Inside the cable tunnel of a robot's base, the incoming harness has to be tied down before it turns upward, and this support carries the ties. The tunnel's floor is flat iron, and screws can be driven only at its outer end, under an opening in the roof, where two M5 threads lie on the centreline; counting inward from the outer one, the second is at 18 mm and the ties are wanted at 112, 132 and 160 mm, where the harness lies just above the floor and a tie must be able to pass beneath the support. Harness weight and handling come to about 50 N, leaked water may wet it, and 480 are needed a year.

The screws must stay under the opening, where a key reaches them, while the ties are deep inside. That makes the part a cantilever: a strip 28 mm wide, screwed down at one end and reaching 167 mm past the outer screw.

Two slight bends lift the strip 7 mm off the floor beyond the screws. A cable tie then slips under it and round the harness, with no slots to cut. If someone leans on it, it bends no further than the floor, but it does not spring back fully: DC01 yields here before the tip has sunk 4 mm of the 7. A strip bent so far that a tie no longer passes is changed.

It is 4 mm DC01 sheet. With 50 N at the tip, 149 mm from the inner screw, the stress beside that screw's hole is 50 × 149 / 60 = 124 MPa and the tip moves about 2 mm. Laser cutting and two bends make it, and powder coating keeps off rust.

CAD program (build123d, mm):

```python
"""Harness tongue. X runs inward and Z up; the outer screw is at X = -382, and the tunnel's floor at Z = 16."""

import math
from typing import NamedTuple
from build123d import *

UP = (0, 0, 1)
CUT = Mode.SUBTRACT


class Thread(NamedTuple):
    pitch: float
    tap_drill: float
    clearance: float
    head: float
    counterbore: float
    key: float


METRIC = {3: Thread(0.5, 2.5, 3.4, 5.5, 6.5, 2.5), 4: Thread(0.7, 3.3, 4.5, 7, 8, 3), 5: Thread(0.8, 4.2, 5.5, 8.5, 10, 4),
          6: Thread(1, 5, 6.6, 10, 11, 5), 8: Thread(1.25, 6.8, 9, 13, 14, 6), 10: Thread(1.5, 8.5, 11, 16, 18, 8),
          12: Thread(1.75, 10.2, 13.5, 18, 20, 10), 14: Thread(2, 12, 15.5, 21, 23, 12), 16: Thread(2, 14, 17.5, 24, 26, 14), 20: Thread(2.5, 17.5, 22, 30, 42, 17)}


def place(origin, z=UP, x=None):
    return Plane(origin, x_dir=x, z_dir=z).location


def point(frame, *at):
    return tuple(round(v, 4) for v in (frame * Pos(*at)).position)


def heading(frame, way):
    return tuple(round(v, 7) for v in (frame * Pos(*way)).position - frame.position)


def shifted(spots, way, by):
    return [tuple(v + w * by for v, w in zip(spot, way)) for spot in spots]


class Seat(NamedTuple):
    """A round machined face or bore: its floor is at `at`, and it is cleared for `height` along `way`. A fit has a lead-in at its mouth."""
    note: str
    way: tuple
    at: tuple
    d: float
    height: float
    fit: bool = False

    def moved(self, frame):
        return self._replace(way=heading(frame, self.way), at=point(frame, *self.at))


class Pad(NamedTuple):
    """A flat machined face: an outline in `plane`, cleared from `level` to `top`."""
    note: str
    plane: Plane
    outline: list
    level: float
    top: float


class Holes(NamedTuple):
    """Holes whose mouths lie at `spots` and look along `way`. Kinds: drill, flat, ream, and tap with a thread so deep."""
    way: tuple
    spots: list
    d: float
    depth: float
    kind: str = "drill"
    thread: float = 0

    def moved(self, frame):
        return self._replace(way=heading(frame, self.way), spots=[point(frame, *s) for s in self.spots])


class Bolts(NamedTuple):
    """Screws whose heads bear at `spots` and look along `way`; they clamp `grip`, with a washer (bore, outside, thickness) if any, from counterbores `sink` deep."""
    way: tuple
    spots: list
    d: int
    length: int
    grip: float
    sink: float = 0
    washer: tuple = (0, 0, 0)

    def moved(self, frame):
        return self._replace(way=heading(frame, self.way), spots=[point(frame, *s) for s in self.spots])

    def clear(self):
        size, (_, outside, under) = METRIC[self.d], self.washer
        sunk = [Holes(self.way, shifted(self.spots, self.way, self.sink), max(size.counterbore, outside + 1), self.sink + under, "flat")] if self.sink else []
        return [*sunk, Holes(self.way, shifted(self.spots, self.way, -under), size.clearance, self.grip - under + 0.5)]

    def tapped(self, through=0):
        pitch = METRIC[self.d].pitch
        thread = math.ceil((through or self.length - self.grip) + (2 if through else 1.5) * pitch)
        return [Holes(self.way, shifted(self.spots, self.way, -self.grip), self.d, thread + math.ceil(1.6 * pitch), "tap", thread)]


class Sheet(NamedTuple):
    """Bent sheet: the line of its underside in `plane`, with the metal to the left of that line."""
    plane: Plane
    thickness: float
    path: list
    radius: float


LEAD_IN = 0.8
BOX_FLOOR = 16
TONGUE = Sheet(Plane.XZ, 4, [(-392, BOX_FLOOR), (-345, BOX_FLOOR), (-320, 23), (-215, 23)], 4)  # carries the harness
TONGUE_BOLTS = Bolts(UP, [(x, 0, BOX_FLOOR + TONGUE.thickness) for x in (-382, -364)], 5, 10, TONGUE.thickness)


def outline_wire(corners):
    """A closed line through corners (u, v) or (u, v, radius), in the XY plane."""
    spots, turns = [Vector(*c[:2]) for c in corners], []
    for k, (corner, at) in enumerate(zip(corners, spots)):
        radius = corner[2] if len(corner) > 2 else 0
        back, on = (spots[k - 1] - at).normalized(), (spots[(k + 1) % len(spots)] - at).normalized()
        half = math.radians(back.get_angle(on)) / 2
        turns.append([at + back * (radius / math.tan(half)), at + (back + on).normalized() * (radius / math.sin(half) - radius), at + on * (radius / math.tan(half))] if radius else [at])
    edges = []
    for turn, following in zip(turns, turns[1:] + turns[:1]):
        if len(turn) == 3:
            edges.append(Edge.make_three_point_arc(*turn))
        if (following[0] - turn[-1]).length > 1e-6:
            edges.append(Edge.make_line(turn[-1], following[0]))
    return Wire(edges)


def sketch(corners, plane=Plane.XY, level=0):
    return Face(outline_wire(corners)).moved(plane.offset(level).location)


def slab(corners, z0, z1, plane=Plane.XY, taper=0, mode=Mode.ADD):
    """An outline extruded from z0 to z1; with a taper it narrows on the way."""
    face, way = sketch(corners, plane, z0), plane.z_dir * math.copysign(1, z1 - z0)
    if face.normal_at().dot(way) < 0:
        face = sketch(corners[::-1], plane, z0)
    return extrude(face, abs(z1 - z0), dir=way, taper=taper, mode=mode)


def turned(section, frame=Location(), mode=Mode.ADD, angle=360):
    """A half section (radius, z) revolved about the frame's Z axis."""
    return revolve(sketch(section, Plane.XZ).moved(frame), Axis(frame.position, Plane(frame).z_dir), angle, mode=mode)


def bent(sheet, z0, z1):
    """Sheet bent along its line, from z0 to z1 wide."""
    spots = [Vector(*p) for p in sheet.path]
    ways = [(b - a).normalized() for a, b in zip(spots, spots[1:])]
    under, over = [], []
    for at, a, b in zip(spots, ways[:1] + ways, ways + ways[-1:]):
        turn = a.cross(b).Z
        far = at + Vector(0, 0, 1).cross(a + b) * (sheet.thickness / (1 + a.dot(b)))
        under.append((at.X, at.Y, (abs(turn) > 1e-9) * (sheet.radius + sheet.thickness * (turn > 0))))
        over.append((far.X, far.Y, (abs(turn) > 1e-9) * (sheet.radius + sheet.thickness * (turn < 0))))
    return slab(under + over[::-1], z0, z1, sheet.plane)


def cutters(cut):
    if isinstance(cut, Pad):
        return [slab(cut.outline, cut.level, cut.top, cut.plane, mode=Mode.PRIVATE)]
    r = cut.d / 2
    if isinstance(cut, Seat):
        mouth = [(r, cut.height - LEAD_IN), (r + LEAD_IN, cut.height)] if cut.fit else [(r, cut.height)]
        return [turned([(0, 0), (r, 0), *mouth, (0, cut.height)], place(cut.at, cut.way), Mode.PRIVATE)]
    core = METRIC[cut.d].tap_drill / 2 if cut.kind == "tap" else r
    wall = [(r, -cut.thread), (core, -cut.thread)] if cut.kind == "tap" else []
    hole = turned([(0, 0), (r, 0), *wall, (core, -cut.depth), (0, -cut.depth)], mode=Mode.PRIVATE)
    return [hole.moved(place(spot, cut.way)) for spot in cut.spots]


def machined(cuts):
    """Cuts the seats and pads, then the holes."""
    for kinds in ((Seat, Pad), Holes):
        if tools := [tool for cut in cuts if isinstance(cut, kinds) for tool in cutters(cut)]:
            add(tools, mode=CUT)


with BuildPart() as tongue:
    bent(TONGUE, -14, 14)
    machined(TONGUE_BOLTS.clear())

result = tongue.part
```
